A lobby robot needs a rear body cover that a technician can pull off without undoing screws; 2,000 a year. Heights are from the floor, radii from the robot's axis, y negative to the rear. The outer surface has radius 264 at height 82, 228 at 150 and 175 at 240, runs by an arc of radius 500 into 99 at 510, and ends at 102 under a cap at 976. The rim below ends at 82. Side covers reach 40 degrees back from straight sideways at the foot, 48 at 320 and 30 at 690, and end at 830; their edges pass 6 mm under this cover, 1.7 below the surface. So does the front cover's edge from 846 to 968. Six rubber sockets for 6 mm balls, 30 N each, float 2.5 mm up and down: x ±62, y −164, height 201; x ±28, y −68, height 560; x ±33, y −64, height 919. Indoors, 5 to 35 °C.

The cover must come off by hand, yet keep its seams even. I mould it in PC-ABS with a 3 mm wall, drawn straight to the rear, and paint it.

Six cored bosses take ball studs with thread-forming shanks. The top pair sits 2.5 mm below the middle of its sockets, at the end of their float, so the panel hangs from there and grows downward. From stud to foot that is 832 mm: 15 K adds 0.9 mm, and the foot stops 2 mm above the rim.

Along the side covers the wall thins to a 1.5 mm lip, which leaves 0.2 mm over their edges. Rebates higher up take the front cover's edge. Five ribs, 8 mm deep, stiffen the tall wall. A notch 24 mm wide at the foot lets in a trim tool. The sprue lands inside, where its stub doesn't show. The outside also has a round blank and a small raised cover.

CAD program (build123d, mm):

```python
"""Rear panel."""

import functools
import math
from itertools import accumulate
from build123d import *

def sin(degrees):
    return math.sin(math.radians(degrees))


def cos(degrees):
    return math.cos(math.radians(degrees))


def tan(degrees):
    return math.tan(math.radians(degrees))


def polar(r, az, z=0):
    return (r * sin(az), r * cos(az), z)


def pair(x, *rest):
    return [(x, *rest), (-x, *rest)]


WALL, SEAM = 3, 0.6
LAP = 6
LAP_DEPTH = 1.7
LAP_PLAY = 0.2
TONGUE_Z = (846, 968)
FOOT_Z = 82
SHOULDER_R = 102
SHOULDER_Z = 976
BELL = [(264, FOOT_Z), (256, 102), (98, 372), (SHOULDER_R, SHOULDER_Z)]  # corners of the outline (radius, height)
BELL_BLENDS = (100, 500)
FLANK = [(39, 60), (43, 160), (46, 240), (48, 320), (47, 400), (41, 500), (35.5, 600), (30, 690), (25, 760), (21, 800), (13, 823), (0, 830)]  # half angle, height
BLANK_Z, BLANK_D, BLANK_PROUD = 322, 40, 0.8  # the round blank in the rear panel
GRIP_Z, GRIP, GRIP_PROUD = 240, (42, 18, 5), 3  # and the raised cover below it
HOOP_Z = (130, 290, 460, 610, 930)  # stiffening ribs inside the covers
SPRUES = {"front": (0, 585), "rear": (180, 500), "right": (90, 420), "left": (-90, 420), "skirt": (0, 160)}  # inside the covers: bearing, height
SPRUE_D, SPRUE_STUB = 6, 0.4
REAR_FOOT_GAP, PRY_NOTCH = 2, (24, 3)  # the rear panel hangs from its top catches, and grows toward the rim
PILOT = 2.3
DECK_Z = 180
DECK_T = 4
TOP_Z = 936
STUD_COLLAR = (7, 2)
CATCH_FLOAT = 2.5
CATCH_LIP = 1.5
CATCH_RISE = 17
LOW_CATCH, HIGH_CATCH = (62, -164), (33, -64)  # on the deck and under the top plate: x, and y of the face toward the panel
BAR_Z = 560
BAR_Y = -68
BAR_CATCH_X = 28
DECK_TOP = DECK_Z + DECK_T
CATCHES = [*pair(*LOW_CATCH, DECK_TOP + CATCH_RISE), *pair(BAR_CATCH_X, BAR_Y, BAR_Z), *pair(*HIGH_CATCH, TOP_Z - CATCH_RISE)]
STUDS = [(x, y - CATCH_LIP - STUD_COLLAR[1], z - CATCH_FLOAT * (z > BAR_Z)) for x, y, z in CATCHES]
UP = (Align.CENTER, Align.CENTER, Align.MIN)


def front(y, x=0, z=0):
    """A plane at y that looks forward; its sketch has x to the left and y up."""
    return Plane((x, y, z), x_dir=(-1, 0, 0), z_dir=(0, 1, 0))


def rear(y, x=0, z=0):
    """A plane at y that looks back; its sketch has x to the right and y up."""
    return Plane((x, y, z), x_dir=(1, 0, 0), z_dir=(0, -1, 0))


def radial(r, az, z):
    """A plane that looks outward at a bearing; its sketch has y up."""
    return Plane(polar(r, az, z), x_dir=(-cos(az), sin(az), 0), z_dir=polar(1, az))


def pin(places, d, length, draft=0.5, mode=Mode.ADD):
    """Drafted round bosses, up from each place; d is the size there."""
    with Locations(*places):
        Cone(d / 2, d / 2 + length * tan(draft), length, align=UP, mode=mode)


def turned(profile):
    """A solid of revolution from a list of (radius, height); a third number rounds that corner."""
    with BuildPart() as body:
        with BuildSketch(Plane.XZ) as section:
            Polygon(*(corner[:2] for corner in profile), align=None)
            for r, z, blend in (corner for corner in profile if len(corner) == 3):
                fillet(section.vertices().sort_by_distance((r, z, 0))[0], blend)
        revolve(axis=Axis.Z)
    return body.part


def bell_radius(z):
    """Radius of the bell's straight stretches at a height."""
    (r0, z0), (r1, z1) = next((a, b) for a, b in zip(BELL, BELL[1:]) if z <= b[1] or b is BELL[-1])
    return r0 + (r1 - r0) * (z - z0) / (z1 - z0)


@functools.cache
def bell_section(inset):
    """Half the section of bell and column, so far inside the skin; it runs past both ends."""
    outline = [(bell_radius(55), 55), *BELL[1:-1], (bell_radius(1000), 1000)]
    with BuildSketch() as section:
        Polygon((-20, 55), *outline, (-20, 1000), align=None)
        for (_, z), blend in zip(BELL[1:], BELL_BLENDS):
            fillet([v for v in section.vertices() if abs(v.Y - z) < 0.01], blend)
        if inset:
            offset(amount=-inset, kind=Kind.INTERSECTION)
        split(bisect_by=Plane.YZ)
    return section.sketch


def skin_radius(z, inset=0):
    return max(v.X for v in bell_section(inset).face().intersect(Edge.make_line((0, z), (300, z))).vertices())


@functools.cache
def bell(inset=0):
    with BuildPart() as body:
        revolve(Plane.XZ * bell_section(inset), Axis.Z)
    return body.part


def seam_line(rows, more):
    """A seam, moved out by so much, as a curve of (tangent of the half angle, height), and its rows' places on it."""
    runs = [math.hypot(100 * math.radians(b[0] - a[0]), b[1] - a[1]) for a, b in zip(rows, rows[1:])]
    grown = []
    for (angle, z), (a0, z0), (a1, z1) in zip(rows, [rows[0], *rows], [*rows[1:], (-rows[-2][0], rows[-2][1])]):
        along = Vector(bell_radius(z) * math.radians(a1 - a0), z1 - z0).normalized()
        way = more if rows[-1][1] > rows[0][1] else -more
        grown.append((angle + math.degrees(way * along.Y / bell_radius(z)), z - way * along.X))
    return [(tan(angle), z) for angle, z in grown + [(-angle, z) for angle, z in grown[-2::-1]]], [0, *accumulate(runs + runs[::-1])]


def fan(rows, more, plane_at, near, far):
    """The wedge, seen from the axis, that cuts a cover out of the skin: its seams stand square to the wall."""
    places, knots = seam_line(rows, more)
    outlines = []
    for reach in (near, far):
        points = [plane_at(reach).from_local_coords((reach * slope, z)) for slope, z in places]
        seam = Edge.make_spline(points, parameters=knots)
        ends = [0, *(seam.param_at_point(point) for point in points[1:-1]), 1]
        outlines.append(Wire([*(seam.trim(a, b) for a, b in zip(ends, ends[1:])), Edge.make_line(points[-1], points[0])]))
    return Solid.make_loft(outlines, ruled=True)


@functools.cache
def flank_prism(more, side=-1):
    """A flank's outline, drawn along x, the way that it leaves its mould."""
    places, knots = seam_line(FLANK, more)
    seam = Edge.make_spline([(100 * slope, z) for slope, z in places], parameters=knots)
    shares = [0.5 * sin(90 * k / 30) for k in range(31)]
    half = [(skin_radius(spot.Y) * math.sin(math.atan(spot.X / 100)), spot.Y) for spot in (seam @ share for share in shares)]
    points = [Vector(0, y, z) for y, z in half + [(-y, z) for y, z in half[-2::-1]]]
    edge = Edge.make_spline(points)
    ends = [0, *(edge.param_at_point(point) for point in points[5:-1:5]), 1]
    outline = Wire([*(edge.trim(a, b) for a, b in zip(ends, ends[1:])), Edge.make_line(points[-1], points[0])])
    return Solid.extrude(Face(outline), (side * 330, 0, 0))


@functools.cache
def flank_wedge(more, side=-1):
    return fan(FLANK, more, lambda r: radial(r, 90 * side, 0), 30, 330)


def slab(z0, z1, y0=-400, y1=400):
    return Solid.make_box(800, y1 - y0, z1 - z0, Plane((-400, y0, z0)))


def skin(z0, z1):
    """The wall of bell and column between two heights."""
    add(bell())
    add(bell(WALL), mode=Mode.SUBTRACT)
    add(slab(z0, z1), mode=Mode.INTERSECT)


def between_flanks(way):
    """Keeps what lies ahead of (1) or behind (-1) the flanks, less the room of their laps."""
    add(slab(0, 1100, *sorted((way * SEAM / 2, way * 400))), mode=Mode.INTERSECT)
    for side in (1, -1):
        add(flank_wedge(LAP + 1, side) & bell(LAP_DEPTH - LAP_PLAY), mode=Mode.SUBTRACT)
        add(flank_prism(0, side), mode=Mode.SUBTRACT)
        add(flank_wedge(SEAM / 2, side), mode=Mode.SUBTRACT)


def tongues(more=0):
    """Above the flanks the front panel reaches under the rear one; with more, their room."""
    low, high = TONGUE_Z
    with BuildPart() as both:
        for side in (1, -1):
            sections = [[(side * (skin_radius(z) - inset), y, z) for inset, y in ((LAP_DEPTH - more, 2), (LAP_DEPTH + 0.25 - more, -LAP - 4 * more),
                                                                                 (WALL + 9 * more, -LAP - 4 * more), (WALL + 0.15 + 9 * more, 2))]
                        for z in (low - 20 * more, high + 50 * more)]
            loft([Face(Wire.make_polygon(corners)) for corners in sections], ruled=True)
    return both.part.solids()


def hoop(z, az, spread):
    """A drafted rib round the inside of a cover."""
    with BuildPart() as rib:
        r = skin_radius(z)
        with BuildSketch(Plane((0, 0, z), x_dir=polar(1, az + spread), z_dir=polar(1, az + spread + 90))):
            Polygon((r - 11, -0.6), (r + 4, -1), (r + 4, 1), (r - 11, 0.6), align=None)
        revolve(axis=Axis.Z, revolution_arc=2 * spread)
        add(bell(WALL / 2), mode=Mode.INTERSECT)
    return rib.part


def bosses(places):
    """Bosses from each place out to a cover's wall, cored for thread-forming screws."""
    with BuildPart() as posts:
        pin(places, 6.2, 40)
        add(bell(WALL / 2), mode=Mode.INTERSECT)
        with BuildPart(mode=Mode.SUBTRACT):
            pin(places, PILOT + 0.2, 20, -0.55)
            add(bell(WALL + 0.5), mode=Mode.INTERSECT)
    add(posts.part)


def sprue_root(cover):
    """Where a cover's sprue meets its inside; the plane looks inward."""
    az, z = SPRUES[cover]
    return radial(-skin_radius(z, WALL), az + 180, z)


def sprue_stub(cover):
    """What a drill's point leaves of the sprue."""
    r = SPRUE_D / 2
    add(sprue_root(cover) * turned([(0, -WALL), (r, -WALL), (r, SPRUE_STUB + r * tan(31)), (0, SPRUE_STUB)]) & bell(WALL / 2))


def rear_details():
    """The round blank, and the raised cover, which is hollow behind."""
    with BuildPart() as blank:
        pin([front(-170, 0, BLANK_Z)], BLANK_D - 1, 70, 0.6)
        add(bell(-BLANK_PROUD), mode=Mode.INTERSECT)
        add(bell(WALL / 2), mode=Mode.SUBTRACT)
    add(blank.part)
    for wall, mode in ((0, Mode.ADD), (2.5, Mode.SUBTRACT)):
        with BuildPart() as cover:
            with BuildSketch(rear(-160, 0, GRIP_Z)):
                RectangleRounded(*(size - 2 * wall for size in GRIP[:2]), GRIP[2] - wall)
            extrude(amount=40, taper=1)
            add(bell(wall - GRIP_PROUD), mode=Mode.INTERSECT)
            if not wall:
                add(bell(WALL / 2), mode=Mode.SUBTRACT)
        add(cover.part, mode=mode)


with BuildPart() as panel:
    skin(FOOT_Z + REAR_FOOT_GAP, SHOULDER_Z - SEAM / 2)
    between_flanks(-1)
    add(tongues(LAP_PLAY), mode=Mode.SUBTRACT)
    add([hoop(z, 180, 36) for z in HOOP_Z])
    sprue_stub("rear")
    rear_details()
    bosses([rear(y, x, z) for x, y, z in STUDS])
    with BuildSketch(rear(-200, 0, FOOT_Z + REAR_FOOT_GAP)):  # for a trim tool
        RectangleRounded(*PRY_NOTCH, 1)
    extrude(amount=80, mode=Mode.SUBTRACT)

result = panel.part
```
